Each of these parts holds four pipette pistons down on the bar that moves them, without play, against 0.5 N of seal drag apiece, yet lets them shift sideways to follow their seals. The pistons stand in a row at 9 mm pitch, with heads 2.2 mm across, 0.6 mm high and flat over the middle 1.2 mm; 6.8 mm in front of the row, midway between the first and second and between the third and fourth, the bar has pads 4.5 mm across and 0.3 mm high with holes for 2.2 mm screws. The bar ends 9.2 mm in front of the row, a boss begins 2 mm behind it, and a 4.4 mm rod stands in line, 4.5 mm beyond an end piston; the assembly is autoclaved at 121 °C, and with two in each pipette we need 10,000 a year.

Four separate fingers let each piston head be pressed on its own, whatever its exact height. The clip is stamped flat from hard 301 strip 0.2 mm thick, and needs no forming: the heads stand 0.3 mm above the pads, so screwing it down bends every finger by that much.

From the spine to the near edge of a head's flat top is 4 mm. With a rigid spine, a finger 2.6 mm wide would press 3 x 190,000 x 0.00173 x 0.3 / 4³ = 4.6 N, at a root stress of 4.6 x 4 / 0.0173 = 1,060 MPa, a little over the 965 MPa at which full-hard strip may begin to yield. But the spine twists a little, so I count on about half of both: 2.3 N, still well over the 0.5 N of drag, and 530 MPa, which the strip bears.

The fingers cover the full width of the heads and end 1.2 mm behind the row, clear of the boss. They lie along the strip's grain, where it bends best, and 0.4 mm radii ease their roots. The clip is symmetrical, so one part serves both halves of the row.

CAD program (CadQuery, mm):

```python
"""Spring clip. Origin on its underside, midway between the screw holes; the row of pistons lies at y = 6.8."""

import cadquery as cq

SCREW_HOLE = 2.4
PITCH = 9  # SBS pitch of 96-well plates and tip racks
CLIP_T = 0.2
CLIP_Y = -6.8


def clip_outline():
    """Spine and four fingers, with corner radii."""
    half, end = 1.3, 1.2 - CLIP_Y
    fingers = [(k * PITCH + x, y) for k in (1.5, 0.5, -0.5, -1.5) for x, y in ((half, 2.2), (half, end), (-half, end), (-half, 2.2))]
    points = [(fingers[-1][0], -2.2), (fingers[0][0], -2.2), *fingers[1:-1]]
    return cq.Sketch().polygon([*points, points[0]]).vertices().fillet(0.4).reset()


clip = (
    cq.Workplane("XY")
    .placeSketch(clip_outline())
    .extrude(CLIP_T)
    .faces(">Z")
    .workplane(origin=(0, 0, 0))
    .pushPoints([(-PITCH, 0), (PITCH, 0)])
    .hole(SCREW_HOLE)
)

result = clip
```
